- Hinge pin for the fingers of a robot's claw. One pin serves the three forked joints of a finger.
- Each of these is a fork 24 mm wide over its cheeks, with 4.00 mm reamed holes.
- Between the cheeks sits a link with a 4.02 mm bore, a pair of ball bearings with 4 mm bores, or an arm 14 mm wide with a 4.1 mm hole. The arm's fork is 14.6 mm wide inside.
- Worst load: about 250 N across the pin at the arm, with the servo stalled.
- It is pushed in by hand from one side, and can be taken out again for cleaning.
- Abrasive dust, no lubrication.
- Eighty-one a year.

A headed pin with an E-clip goes in from one side and comes out with pliers, which suits a claw that needs cleaning. It is turned from 303 stainless, which machines freely and doesn't rust where no oil protects it.

The shank is 3.97 mm, so it slides into the reamed holes with 0.03 mm of play. At the arm, half the load acts on each cheek: 125 N x 6.15 mm, over a section modulus of 6.1 mm³, gives about 126 MPa. The steel yields at about 240.

The head is 9 mm across and 1.5 mm thick. The groove for a DIN 6799 clip of size 3.2 begins 24.3 mm under it and is 0.7 mm wide for a clip of 0.6 mm, so the fork is held with 0.4 mm of play and not squeezed. The groove lies outside the cheeks, where the pin doesn't bend. Behind it a 1.6 mm tail backs the clip, and the tail's 0.4 mm chamfer leads the pin in.

The model, in FreeCAD:

```python
"""Lever pin."""

import FreeCAD as App
import Part
from FreeCAD import Vector

PIN_D = 4
CLIP_PLAY = 0.3
PIN_SHANK = PIN_D - 0.03
LEVER_T = 24
PIN_HEAD, CLIP_GROOVE, PIN_TAIL = (9, 1.5), (3.2, 0.7), 1.6
DOWN = Vector(0, 0, -1)


def make_lever_pin():
    """A headed pin through any of a finger's three forks, grooved for its clip."""
    head = Part.makeCylinder(PIN_HEAD[0] / 2, PIN_HEAD[1])
    length = LEVER_T + CLIP_PLAY + CLIP_GROOVE[1] + PIN_TAIL
    shank = Part.makeCylinder(PIN_SHANK / 2, length, Vector(0, 0, 0), DOWN)
    tip = [e for e in shank.Edges if abs(e.CenterOfMass.z + length) < 0.01]
    shank = shank.makeChamfer(0.4, tip)
    pin = head.fuse(shank).removeSplitter()

    top = Vector(0, 0, -LEVER_T - CLIP_PLAY)
    groove = Part.makeCylinder(PIN_D, CLIP_GROOVE[1], top, DOWN)
    core = Part.makeCylinder(CLIP_GROOVE[0] / 2, CLIP_GROOVE[1], top, DOWN)
    return pin.cut(groove.cut(core))  # groove for DIN 6799 3.2


result = make_lever_pin()
Part.show(result)
```
